- Holds a small motor to a plastic gear case and closes the opening round its shaft, so that grease stays in.
- Datum: motor axis.
- Motor face: centring boss 10 mm across and 2 mm high; two M2.5 threads at 8 mm each side, 3.2 mm deep.
- Case slot: 27.2 mm wide, from 11 mm below the axis to 7.1 mm above, 2.1 mm from front to back.
- The worm on the motor's shaft has its own thrust bearing. The motor must be free to follow it: about 0.3 mm each way along the axis, 0.1 mm across.
- Motor torque to hold: 21 mN m at the peak, either way. Motor mass 75 g.
- 100,000 a year.

Two jobs meet here: stop the motor turning and let it line itself up. A flat plate, loose in the slot, does both, and a flat plate is a stamping.

I take 1.5 mm galvanised steel. In the 2.1 mm slot that leaves 0.3 mm each way. The outline, 27 x 17.9 mm with 1 mm corners, has 0.1 mm on every side. The torque is small: 0.021 / 0.027 = 0.8 N at the plate's ends.

The 10.1 mm centre hole locates on the motor's boss, so the two screw holes can be an easy 2.8 mm. The narrowest web, between centre hole and screw hole, is 1.55 mm. That is about the sheet's thickness, which still punches cleanly. An M2.5 x 4 screw reaches 2.5 mm into the motor.

The part in CadQuery (millimetres):

```python
"""Motor plate. Screwed to the motor's face, it shuts the gear case. In its slot it takes the motor's torque, but lets the motor line up with the worm's bearing.
The origin is on the motor's axis, at the motor's face; +Y points down in the case, +Z away from the motor."""

import cadquery as cq

COVER_Z, COVER_T = 27.4, 1.6  # underside and thickness of the gear case's floor; all Z values up here are heights in the whole product
DECK = COVER_Z + COVER_T
MOTOR_Z = 40
MOTOR_BOSS = 10
MOTOR_SCREW_X = 8
PLATE_T, PLATE_HALF, PLATE_Z, PLATE_HOLE, PLATE_CORNER = 1.5, 13.5, (DECK + 0.1, 47), 2.8, 1

plate = (
    cq.Workplane("XY", origin=(0, MOTOR_Z - sum(PLATE_Z) / 2, 0))
    .rect(2 * PLATE_HALF, PLATE_Z[1] - PLATE_Z[0])
    .extrude(PLATE_T)
    .edges("|Z")
    .fillet(PLATE_CORNER)
)
holes = (
    cq.Workplane("XY")
    .circle(MOTOR_BOSS / 2 + 0.05)
    .pushPoints([(-MOTOR_SCREW_X, 0), (MOTOR_SCREW_X, 0)])
    .circle(PLATE_HOLE / 2)
    .extrude(PLATE_T)
)

result = plate.cut(holes)
```
